Behind a small hatch in a robotic mower's left flank sits a sealed accessory socket. This part holds the socket and gives the hatch something to be screwed to. Origin: ground under the rear axle; x rearward, y right, z up, mm.
- Two frame posts at (-261, -205) and (-201, -205), tops at z = 147, take 4.2 screws from above.
- Socket: M16 thread, nut behind, axis along y at x = -231, z = 170. Its flange sits on a face at y = -194, and its thread is 10 long.
- Hatch: 4.2 x 16 screws from the left at x = -284 and -178, z = 146.5, with their heads at y = -223. The hatch bears on faces at y = -220.
- The opening in the shell runs from x = -293 to -169. A rib inside each end of the hatch leaves x = -288.9 to -173.1 free. Keep below z = 235.
- Rain gets in; the socket seals itself.
- 60,000 a year.

Socket and hatch face sideways while the frame's screws come from above, so the part is an open box lying on its side. ASA suits a place that stands open to the weather whenever an accessory is plugged in.

The back wall is 3 mm thick and carries the socket in a 16.3 mm hole, which leaves 7 mm of its thread for the nut. The box is 114 mm long and 75 mm high, and stands within the width of the shell's opening and between the hatch's ribs, which the screw bosses clear by 0.5 mm. Its walls stop at y = -216, 4 mm behind the faces on which the hatch bears and under 2 mm from its skin at the upper rear corner, so that only the screw bosses touch it. An 84 mm gap is cut in the upper wall.

Two 9.6 mm bosses reach out to y = -220. Their pilot holes are 14.5 mm deep, and the rest is cored from behind, so they don't sink. The floor rests on the frame's posts, and a slide forms its two screw holes. Everything else draws sideways.

The model, in FreeCAD:

```python
"""Expansion bay. The wall behind the hatch, with the accessory socket."""

import math
import FreeCAD as App
import Part
from FreeCAD import Vector

WALL = 3
HATCH_X = -231
HATCH_SEAT_Y = 223
HATCH_SCREWS = [(HATCH_X - 53, 146.5), (HATCH_X + 53, 146.5)]  # (x, z)
PILOT, CLEAR, BOSS, PILOT_DEPTH = 3.4, 4.6, 9, 14.5  # for 4.2 x 16 screws
PORT_D = 16
BAY_Y, BAY_Z0, BAY_Z1, BAY_SCREWS, PORT_AT = 194, 147, 222, [(HATCH_X - 30, -205), (HATCH_X + 30, -205)], (HATCH_X, 170)


def tan(angle):
    return math.tan(math.radians(angle))


def rect(x, z, length, width, r=0):
    return [(x + i * length / 2, z + j * width / 2, r) for i, j in ((-1, -1), (1, -1), (1, 1), (-1, 1))]


def outline(corners, inset, y):
    """A rectangle (x, z, radius) with round corners, moved inward by inset, y off the middle toward -y."""
    edges, ends = [], []
    for k, ((x, z, r), (i, j)) in enumerate(zip(corners, ((1, 1), (-1, 1), (-1, -1), (1, -1)))):
        point = Vector(x + i * inset, -y, z + j * inset)
        r = r and r - inset
        a, b = point + Vector(0, 0, j * r), point + Vector(i * r, 0, 0)
        if k % 2:
            a, b = b, a
        middle = point + Vector(i, 0, j) * (r * (1 - math.sqrt(0.5)))
        ends.append((a, middle, b, r))
    for (a, middle, b, r), following in zip(ends, ends[1:] + ends[:1]):
        if r:
            edges.append(Part.Arc(a, middle, b).toShape())
        edges.append(Part.LineSegment(b, following[0]).toShape())
    return Part.Wire(edges)


def flank(shape, y0, y1, inset=0, draft=0):
    """An outline (x, z) drawn from y0 to y1 off the middle, narrowing on its way by the draft."""
    return Part.makeLoft([outline(shape, inset, y0), outline(shape, inset + abs(y1 - y0) * tan(draft), y1)], True, True)


def peg(x, z, d, y0, y1, draft=1):
    """A round pin or hole, d across at y0 off the middle and narrowing toward y1."""
    height = abs(y1 - y0)
    return Part.makeCone(d / 2, d / 2 - height * tan(draft), height, Vector(x, -y0, z), Vector(0, y0 - y1, 0))


side = [(HATCH_X - 57, BAY_Z0, 4), (HATCH_X + 57, BAY_Z0, 4), (HATCH_X + 57, BAY_Z1, 6), (HATCH_X - 57, BAY_Z1, 6)]
mouth = HATCH_SEAT_Y - WALL

bay = flank(side, BAY_Y - WALL, mouth - 4, 0, 0.6)
bay = bay.cut(flank(side, BAY_Y, mouth, WALL, -0.6))
bay = bay.cut(flank(rect(HATCH_X, BAY_Z1, 84, 20), BAY_Y, mouth, 0, -1)).removeSplitter()
for x, z in HATCH_SCREWS:
    bay = bay.fuse(peg(x, z, BOSS + 0.6, BAY_Y - WALL, mouth, 0.6)).removeSplitter()
    bay = bay.cut(peg(x, z, PILOT + 0.1, mouth, mouth - PILOT_DEPTH, 0.5))
    bay = bay.cut(peg(x, z, 4.2, BAY_Y - WALL, mouth - PILOT_DEPTH - 2.5))
bay = bay.cut(Part.makeCylinder((PORT_D + 0.3) / 2, 6, Vector(PORT_AT[0], -(BAY_Y - 5), PORT_AT[1]), Vector(0, -1, 0)))
for x, y in BAY_SCREWS:
    bay = bay.cut(Part.makeCylinder(CLEAR / 2, 7, Vector(x, y, BAY_Z0 - 2)))

result = bay.removeSplitter()
Part.show(result)
```
